In each rotor of a toy quadcopter an upright shaft joins a gear wheel below to a propeller above. Heights are from its lower end.
- Wheel: hub from 0 to 3.8 mm, bore 1.65 mm, pressed on from below after the shaft is in. It must stop at 3.8.
- Bearings: two bushes of 2.05 mm bore, outer faces at 4.3 and 26.8 mm. The shaft enters from above.
- Propeller: its 6.8 mm hub has a 2.1 mm bore that ends at 35.5 mm, and must stop at 28.5 mm. A 1.2 mm cross screw at 32.4 mm holds it, and the holes must line up unaided. The hub's foot can be recessed to suit.
- With the propeller off, the shaft must not drop out.
- Loads: 0.56 N lift, 8 mN m at 5,400 rpm, 28 mN m when a blade is caught.
- Damp air; 400,000 a year.

The shaft needs a stop for the wheel, a stop for the hub and something to hang on. Turning all that from bar would waste most of the metal, so I head it from 304 stainless wire, which also stands the damp.

The body is 2 mm thick and 35 mm long. Its lower 3.8 mm is reduced to 1.7 mm and knurled to grip the wheel, and the step stops the hub. A caught blade puts 16 x 28/(π x 1.7³) = 29 MPa of shear there, which is little for steel.

A 3.4 mm collar from 27 to 28.5 mm does three jobs. It rests on the upper bush, so the shaft can't drop. The propeller's hub stops on its top. Two flats, 2.3 mm apart, turn the hub until the cross holes meet, and they carry torque as well. That helps, because the 1.3 mm cross hole leaves only 0.35 mm of steel on each side.

CAD program (OpenSCAD, mm):

```openscad
// Propeller shaft, drawn upward from its lower end at z = 0.
//
// HUB_SCREW_Z, GEAR_Z and SHAFT_COLLAR_Z count from a level 12.4 mm above that end; less GEAR_Z, they are heights from the end.

$fn = 96;

HUB_SCREW_Z = 20;  // cross screw through hub and shaft
GEAR_Z = -12.4;
GEAR_HUB_LENGTH = 3.8;
SHAFT_D = 2;
SHAFT_LENGTH = 35;
SHAFT_SEAT_D = 1.7;  // knurled for the gear, and thin enough to pass the bushes
// The collar rests on the upper bush; the hub stops on it, and its flats line up the cross holes
SHAFT_COLLAR_D = 3.4;
SHAFT_COLLAR_FLATS = 2.3;
SHAFT_COLLAR_Z = [14.6, 16.1];
SHAFT_CHAMFER = 0.3;
SHAFT_HOLE_D = 1.3;
eps = 0.01;

// Radius and height, from the gear's end to the propeller's.
module shaft_outline() {
    seat = SHAFT_SEAT_D / 2;
    r = SHAFT_D / 2;
    collar = SHAFT_COLLAR_D / 2;
    c = SHAFT_CHAMFER;
    low = SHAFT_COLLAR_Z[0] - GEAR_Z;
    high = SHAFT_COLLAR_Z[1] - GEAR_Z;
    polygon([
        [0, 0], [seat - c, 0], [seat, c], [seat, GEAR_HUB_LENGTH],
        [r, GEAR_HUB_LENGTH], [r, low], [collar, low], [collar, high],
        [r, high], [r, SHAFT_LENGTH - c], [r - c, SHAFT_LENGTH], [0, SHAFT_LENGTH]
    ]);
}

// Its lower end is knurled for the gear, which stops on the step; drawn smooth
module shaft() {
    difference() {
        intersection() {
            rotate_extrude() shaft_outline();
            translate([-SHAFT_COLLAR_D, -SHAFT_COLLAR_FLATS / 2, -eps])
                cube([2 * SHAFT_COLLAR_D, SHAFT_COLLAR_FLATS, SHAFT_LENGTH + 2 * eps]);
        }
        translate([0, 0, HUB_SCREW_Z - GEAR_Z])
            rotate([90, 0, 0])
                cylinder(d = SHAFT_HOLE_D, h = 2 * SHAFT_D, center = true);
    }
}

shaft();
```
